The front end of our drilling unit's barrel needs a collar that holds the quill's wiper. Measure from the barrel's 90 mm shoulder. Ahead of it the barrel carries an M80 × 1.5 thread for 15 mm, after a 3 mm run-out, and ends at 18 mm.

The wiper is a standard 60 × 68 × 5 mm ring and sits directly before the barrel's end. The quill, 60 mm, slides through.

Customers push a 90 H7 clamp on from the front, over your part, so nothing may stand out beyond that bore. Stay within 40 mm of the shoulder, because the tool end comes back close to it. Chips and coolant hit the front face. The collar must come off with a hand tool to change the wiper. We need 300 a year.

At 89.8 mm the collar lets a 90 H7 clamp pass, and a 2 mm bevel in front leads the clamp on. It is turned from C45 tube and blackened.

It is 32 mm long: 18 mm over the barrel, 5.5 mm for the wiper and its end gap, and 8.5 mm of front wall. The rear face seats on the barrel's shoulder. The inner step stays 0.5 mm short of the barrel's end, so only one face locates and the wiper is not crushed.

The 61 mm front bore clears the quill by 0.5 mm all round, which keeps larger chips off the wiper. Over the thread 4.9 mm of wall remains.

A standing lug would foul the clamp, so a hook spanner grips a blind 5 mm hole, 4 mm deep, in the thick front part.

The model, in OpenSCAD:

```openscad
// Collar. Its front face is z = 0 and z runs to the rear: the barrel ends at z = 14, and its shoulder is at z = 32.

$fn = 240;

eps = 0.01;

RELIEF = 3;
LEAD_IN = 0.5;
WIPER = [60, 68, 5];
COLLAR_D = 89.8;  // just under the barrel, so that a stand's 90 H7 clamp slides over it
COLLAR_L = 32;
COLLAR_BORE = 61;
COLLAR_BEVEL = 2;
HOOK_HOLE_D = 5;  // for a hook spanner; its place is from the front face
HOOK_HOLE_DEPTH = 4;
HOOK_HOLE_X = 7;
COLLAR_THREAD = 80;
BARREL_X = 14;
WIPER_ROOM = 5.5;

// Half the section of the collar, as [radius, z].
module section() {
    wiper_z = BARREL_X - WIPER_ROOM;
    relief_z = BARREL_X - 0.5;
    relief_r = (COLLAR_THREAD + 0.4) / 2;

    polygon([
        // outside, from the front to the rear
        [COLLAR_D / 2 - COLLAR_BEVEL, 0],
        [COLLAR_D / 2, COLLAR_BEVEL],
        [COLLAR_D / 2, COLLAR_L - LEAD_IN],
        [COLLAR_D / 2 - LEAD_IN, COLLAR_L],
        // thread and its relief
        [COLLAR_THREAD / 2, COLLAR_L],
        [COLLAR_THREAD / 2, relief_z + RELIEF],
        [relief_r, relief_z + RELIEF],
        [relief_r, relief_z],
        // room for the wiper
        [WIPER[1] / 2 + LEAD_IN, relief_z],
        [WIPER[1] / 2, relief_z - LEAD_IN],
        [WIPER[1] / 2, wiper_z],
        // bore
        [COLLAR_BORE / 2, wiper_z],
        [COLLAR_BORE / 2, LEAD_IN],
        [COLLAR_BORE / 2 + LEAD_IN, 0]
    ]);
}

module collar() {
    difference() {
        rotate_extrude() section();
        translate([COLLAR_D / 2 - HOOK_HOLE_DEPTH, 0, HOOK_HOLE_X])
            rotate([0, 90, 0])
                cylinder(d = HOOK_HOLE_D, h = HOOK_HOLE_DEPTH + eps);
    }
}

collar();
```
